Design the piston for a double-acting cylinder that swings a folding machine's apron.

- Bore 63 mm, honed; 140 bar on either side.
- Cap and gland are 487 mm apart inside, and the stroke must be at least 439 mm.
- Oil ports, 6 mm wide, open into the bore 5 mm from the cap. They must stay open when the piston rests there; the gland has its own stop.
- Rod: 35 mm, with a shoulder. Beyond it come a 30 mm land, 12 mm long, with an O-ring, and an M27 × 2 thread that ends 41.5 mm from the shoulder.
- Seal: slide ring on a rubber ring, for a groove 4.2 mm wide with a root of 52 mm.
- Guide tape: 5.5 × 1.5 mm.
- The joint with the rod must not work loose, yet come apart for new seals.
- Two per machine, 120 a year.

The rod's end and the stroke leave between 41.5 and 48 mm for the piston's length. I take 42 mm, which covers the thread and gives 445 mm of stroke.

Oil pushes the piston, outside the rod's 30 mm land, with 14 N/mm² × 2410 mm² = 33.7 kN. This passes to the rod through a narrow ring at the shoulder, about 195 mm², at 173 MPa. Tightening adds to it, and mild steel this thick yields at 215, hence C45.

The body is turned to 62.6 mm. A guide tape on each side of the seal stands proud of it and keeps steel off the honed bore.

A nose 47 mm across and 9 mm long meets the cap first. Round it an 8 mm gap stays open, so oil from the port can reach the piston's face.

The piston screws onto the rod up to the shoulder. Two 6 mm holes in the nose take a pin spanner, and a radial M4 set screw locks the thread.

The part in FreeCAD (millimetres):

```python
"""Fold piston. Screwed onto the rod up to its shoulder, and locked by a set screw in the nose."""

from math import radians, tan

import FreeCAD as App
import Part
from FreeCAD import Vector

FRONT = Vector(0, -1, 0)
UP = Vector(0, 0, 1)
SIDES = (1, -1)  # of the axis, along x
STOP_L, STOP_D, GUIDE_GAP = 9, 47, 0.4  # a nose on piston and gland ends the stroke and leaves the port open
STRIP_T = 1.5
PISTON_STRIP = 5.6
STRIP_LAND = 4
PISTON_SEAL = (5.5, 4.2)
ROD_THREAD = 27
ROD_LAND_D = 30
PISTON_LAND_L = 15
SPANNER_HOLE, SPANNER_DEPTH, PISTON_SPANNER_R = 6, 5, 18.5

bore, length = 63, 42
strips = STOP_L + STRIP_LAND, length - STRIP_LAND - PISTON_STRIP
seal = (STOP_L + length - PISTON_SEAL[1]) / 2


def pointed_hole(d, start, way, depth):
    """A blind hole that ends in the point of a drill of 140 degrees."""
    hole = Part.makeCylinder(d / 2, depth, start, way)
    point = Part.makeCone(d / 2, 0, d / 2 * tan(radians(20)), start + way * depth, way)
    return hole.fuse(point)


def turn(profile):
    """Revolves (radius, z) corners about z."""
    points = [Vector(x, 0, z) for x, z in profile]
    face = Part.Face(Part.makePolygon(points + points[:1]))
    return face.revolve(Vector(0, 0, 0), UP, 360)


def groove(d, root, z, width):
    """From a shaft or bore of diameter d to its root, between z and z + width."""
    return turn([(d / 2, z), (root / 2, z), (root / 2, z + width), (d / 2, z + width)])


r, nose, land = (bore - GUIDE_GAP) / 2, STOP_D / 2, ROD_LAND_D / 2
piston = turn([(ROD_THREAD / 2, 0), (nose - 0.5, 0), (nose, 0.5), (nose, STOP_L), (r - 1, STOP_L), (r, STOP_L + 1), (r, length - 1), (r - 1, length),
               (land + 0.6, length), (land, length - 2), (land, length - PISTON_LAND_L), (ROD_THREAD / 2, length - PISTON_LAND_L)])

cuts = [groove(bore, bore - 2 * PISTON_SEAL[0], seal, PISTON_SEAL[1])]
for z in strips:
    cuts.append(groove(bore, bore - 2 * STRIP_T, z, PISTON_STRIP))
cuts.append(Part.makeCylinder(4 / 2, nose + 1, Vector(0, 0, STOP_L / 2), FRONT))
for s in SIDES:
    cuts.append(pointed_hole(SPANNER_HOLE, Vector(s * PISTON_SPANNER_R, 0, 0), UP, SPANNER_DEPTH))

result = piston.cut(cuts)
Part.show(result)
```
